Between the rear cover and the housing of a small servo motor, coolant and oil mist must be kept out (IP64). Positions are from the centre of the joint.

- Both faces are 55 square; the housing's edges are broken by 0.2.
- The cover has a round land, 47.6 across and 0.4 high, that touches the housing; the seal lies outside it and must never get under it.
- Three pockets in the housing, 9 across and a third of a turn apart, reach 24.8 from the centre, one of them toward the middle of a side, at (-20.3, 0).
- Four more, 6 across at (-18.5, 23) and its quarter turns, take the heads of the housing's screws. Coolant can seep into them along those screws, so the seal must also part them from the inside.
- Four M2.5 screws pass at (-24.3, 14.5) and its quarter turns, in 2.9 holes. They are small, so the seal must close at a squeeze of 15 to 25 %.
- The joint runs warm, and is opened for service.
- Make 600 a year.

The land fixes the closed gap at 0.4 mm, so 0.5 mm sheet gives a squeeze of 20 %. Four M2.5 screws can manage that only if the gasket is fitted greased, so that it slides as it spreads: its 1140 mm² then take about 1.5 kN, and even double that is 0.75 kN a screw. Dry, the faces grip so thin a sheet, the load can rise tenfold, and the land may never reach the housing. Nitrile stands oil and coolant.

The bore is 48.0, 0.2 clear of the land all round. The rubber fills that as it spreads, but then the land's side stops it: less than 0.1 mm is left to close under the land, too low a gap for the rubber to creep under the metal contact at these loads. The outline is 54.6 square with corners of radius 2, so before it is squeezed it ends where the housing's broken edges begin. Rubber keeps its volume, though: at 0.4 mm the 1140 mm² spread to about 1430, mostly outward, and a lip of about 1 mm shows round the joint. It does the seal no harm, and is trimmed flush once the screws are tight. At the middle of a side 3.3 mm of rubber is left, and 2.5 mm of it still seals where the pocket runs under it. The seal is narrowest where coolant can come in along a screw: 2.46 mm between a screw head's pocket and one of the three large ones, and 2.05 mm between a cover screw's hole and another.

The screw holes are 2.9, as in the cover. Only 1.55 mm remains between hole and outer edge, too narrow for our steel-rule dies, so the gasket is cut from sheet by laser.

CAD program (CadQuery, mm):

```python
"""Plate gasket."""

import cadquery as cq

FRAME = 55
EDGE = 0.2  # broken edge on each side of a seam
PLATE_R = 1
PLATE_SCREW = (24.3, 14.5)  # one of four in a pinwheel, before they are mirrored below
GASKET_T = 0.5
PLATE_LAND_D = 47.6
LAND_PLAY = 0.4
SCREWS = {2.5: (0.45, 2.9, 4.5, 2), 3: (0.5, 3.4, 5.5, 2.5)}
SMALL = 2.5


def pinwheel(y, z):
    """A place and its three images, a quarter turn apart."""
    return [(y, z), (-z, y), (-y, -z), (z, -y)]


gasket = (
    cq.Workplane("XY")
    .rect(FRAME - 2 * EDGE, FRAME - 2 * EDGE)
    .extrude(GASKET_T)
    .edges("|Z")
    .fillet(2 * PLATE_R)
    .faces(">Z")
    .workplane(origin=(0, 0, GASKET_T))
    .hole(PLATE_LAND_D + LAND_PLAY)
    .pushPoints([(-y, z) for y, z in pinwheel(*PLATE_SCREW)])
    .hole(SCREWS[SMALL][1])
)

result = gasket
```
